When a robot's welded front shell is slid onto its welded frame, neither is exact. Two small parts join them at the top once the shell has found its own place.

Take the plate's top as z = 0 and the tab's rear face, at its nominal place, as y = 0, rearward positive.
- The shell ends in an upright steel tab, 30 mm wide and 1.5 thick. It has an upright slot for an M5 screw, centred at z = 20, that gives 4 mm up and down.
- The frame offers a level steel plate with a tapped M5 hole at y = 18.
- The tab may stand up to 2 mm before or behind its nominal place.
- Keys reach in from above and from the front only.
- The joint carries 30 N and must not pull the shell out of its place.

Inside the robot, dry; 600 a year.

The tab's slot already takes up height, so this part only has to take up length. It is an angle that slides along the plate until it touches the tab, and is then screwed both ways. Nothing is forced.

Both legs are 30 mm long and 30 mm wide, in 1.52 mm DC01, lasered, bent once and zinc plated. The foot has a slot 6.2 mm wide, centred 18 mm from the corner, that lets it move 2 mm each way round the M5 screw in the plate.

The upright leg has a hole for an M5 clinch nut at 20 mm, pressed into its rear face, because no spanner gets behind it. The front screw's tip ends ahead of the foot screw's head and above it, so the two don't meet. 30 N at 20 mm is 0.6 N m, about 52 MPa at the bend.

The part in FreeCAD (millimetres):

```python
"""Tab bracket. Slides along the plate up to the shell's tab once the shell has found its place; the origin is its outer corner."""

import math

import FreeCAD as App
import Part
from FreeCAD import Vector

T_BRACKET = 1.52
SETTING = {4: 5.2, 5: 6.2, 6: 7.2}  # holes with 0.6 of play all round, where bent or welded pieces meet
CLINCH = {4: (5.4, 7.9, 2), 5: (6.4, 8.7, 2), 6: (8.7, 11, 4)}  # clinch nuts: shank, body, height
LUG_W = 30
TAB_SCREW_H = 20
TAB_FOOT_Y = 18
SHELL_PLAY_Y = 2
FRONT = Vector(0, -1, 0)


def outline(points, arcs):
    """Face inside a closed run of points; arcs gives the middle point of each side that is an arc, by the side's number."""
    edges = []
    for i, a in enumerate(points):
        b = points[(i + 1) % len(points)]
        curve = Part.Arc(a, arcs[i], b) if i in arcs else Part.LineSegment(a, b)
        edges.append(curve.toShape())
    return Part.Face(Part.Wire(edges))


def bent(x, height, depth, t, r=None):
    """Section of a bent sheet, across x, with its outer corner at y = z = 0; r is the inside radius."""
    r = r or t
    c = r + t  # centre of the bend
    near = c - c * math.sqrt(0.5)
    far = c - r * math.sqrt(0.5)
    points = [
        Vector(x, 0, height),
        Vector(x, 0, c),
        Vector(x, c, 0),
        Vector(x, depth, 0),
        Vector(x, depth, t),
        Vector(x, c, t),
        Vector(x, t, c),
        Vector(x, t, height),
    ]
    return outline(points, {1: Vector(x, near, near), 5: Vector(x, far, far)})


section = bent(-LUG_W / 2, TAB_SCREW_H + 10, TAB_FOOT_Y + SHELL_PLAY_Y + 10, T_BRACKET)
bracket = section.extrude(Vector(LUG_W, 0, 0))

hole = Part.makeCylinder(CLINCH[5][0] / 2, 3, Vector(0, 0, TAB_SCREW_H), -FRONT)

r = SETTING[5] / 2
y0 = TAB_FOOT_Y - SHELL_PLAY_Y
y1 = TAB_FOOT_Y + SHELL_PLAY_Y
slot = outline(
    [Vector(r, y0, 0), Vector(r, y1, 0), Vector(-r, y1, 0), Vector(-r, y0, 0)],
    {1: Vector(0, y1 + r, 0), 3: Vector(0, y0 - r, 0)},
).extrude(Vector(0, 0, T_BRACKET))

result = bracket.cut(hole).cut(slot)
Part.show(result)
```
